When a robot's sliding boom overruns its travel, foam buffers at the ends of its rails must hit something firm on the carriage. This part is that face, 800 a year. Heights are from the beam's upper surface, on which the rail lies. The rail is 23 mm wide and 22 high, and the part passes along it without touching. The buffer sits astride the rail, 70 mm wide, from height 4 to 50. The part is fixed to the end of an aluminium runner, 76 mm wide, from height 36 to 51, by two M6 screws 36 mm apart at height 43.5. Each buffer takes up to 475 J over about 30 mm, a mean force of 16 kN. Nothing may stand proud of the struck face.

The buffer is 46 mm high but the runner behind is only 15 mm, so most of the push lands below the support. The part is therefore a plate that works as a short bracket. I make it 10 mm thick in 6061-T6, laser-cut.

It is 70 mm wide like the buffer and reaches from height 8 to 62. A notch 27 mm wide lets the rail through, with 2 mm of air at each side and above.

At the runner's lower edge, the mean force bends the plate with about 118 N m. On a section of 70 × 10 mm that is roughly 100 MPa. The alloy yields at about 240 MPa, so a peak of just over twice the mean force is allowed; a drop test on the buffer must confirm it.

The screw heads are counterbored 6.5 mm deep and end 0.5 mm below the face, so they do not cut the foam. That leaves 3.5 mm under each head. The push is centred about 5 mm below the runner, so it tips the plate and pulls each screw with about 5 kN: 5,000 / (π × 10 × 3.5) = 45 MPa of shear under the head.

The model, in build123d:

```python
"""Striker. On a runner's end, over the rail: it meets the buffer. Drawn flat: y points up, and the beam's upper surface is at y = -258."""

import math
from build123d import *

CLEAR = {3: 3.4, 4: 4.5, 5: 5.5, 6: 6.6, 8: 9, 10: 11, 12: 13.5, 16: 17.5, 24: 25}
SINK = {4: 7.5, 5: 9.5, 6: 11, 8: 15, 10: 18, 12: 19, 16: 26}  # counterbores
RUNNER_T = 15
RUNNER_X = (68, 284)
BEAM_TOP = -258
RAIL_W = 23
RAIL_H = 22
GUIDE_H = 36
BLOCK_W = 70
STRIKER_T = 10
STRIKER_Z = (-250, -196)
RUNNER_Z = BEAM_TOP + GUIDE_H + RUNNER_T
UP = (0, 0, 1)
LEFT = (0, 1, 0)
FORE = (1, 0, 0)
BELOW = (Align.CENTER, Align.CENTER, Align.MAX)
CUT = Mode.SUBTRACT


def facing(x, y, z, way=UP):
    """The plane of a face that looks that way."""
    return Plane((x, y, z), x_dir=LEFT if way[0] else FORE, z_dir=way)


def spots(plane, points):
    return [Plane(plane.from_local_coords((u, v, 0)), x_dir=plane.x_dir, z_dir=plane.z_dir) for u, v in points]


def lifted(planes, by):
    return [p.offset(by) for p in planes]


def holes(planes, d, depth, over=0):
    with Locations(*lifted(planes, over)):
        Cylinder(d / 2, depth + over, align=BELOW, mode=CUT)


def sunk(planes, m, grip, depth):
    """Counterbored holes, from the faces that the heads bear on."""
    holes(planes, SINK[m], 0, depth)
    holes(planes, CLEAR[m], grip)


def corners(profile):
    """A profile's points, with a chamfer wherever a third number gives one."""
    points = []
    for k, (r, z, *size) in enumerate(profile):
        if not size or size[0] < 0:
            points.append((r, z))
            continue
        for near in (profile[k - 1], profile[(k + 1) % len(profile)]):
            share = size[0] / math.hypot(near[0] - r, near[1] - z)
            points.append((r + (near[0] - r) * share, z + (near[1] - z) * share))
    return points


def shaped(profile):
    """A face from points; a third number is a chamfer or, if negative, a radius."""
    face = Face(Wire.make_polygon(corners(profile)))
    face = face if face.normal_at().Z > 0 else Face(Wire.make_polygon(corners(profile)[::-1]))
    for u, v, *size in profile:
        if size and size[0] < 0:
            face = face.fillet_2d(-size[0], [face.vertices().sort_by_distance((u, v, 0))[0]])
    return face


STRIKER_HOLES = spots(facing(RUNNER_X[1], 0, RUNNER_T / 2, FORE), [(-18, 0), (18, 0)])

with BuildPart() as p:
    (low, high), notch = STRIKER_Z, BEAM_TOP + RAIL_H + 2
    half = [(RAIL_W / 2 + 2, notch, -2), (RAIL_W / 2 + 2, low, -2), (BLOCK_W / 2, low, -2), (BLOCK_W / 2, high, -4)]
    extrude(shaped(half + [(-u, *rest) for u, *rest in half[::-1]]), STRIKER_T)
    sunk([facing(hole.origin.Y, RUNNER_Z - RUNNER_T / 2, 3.5) for hole in STRIKER_HOLES], 6, 3.5, STRIKER_T - 3.5)

result = p.part
```
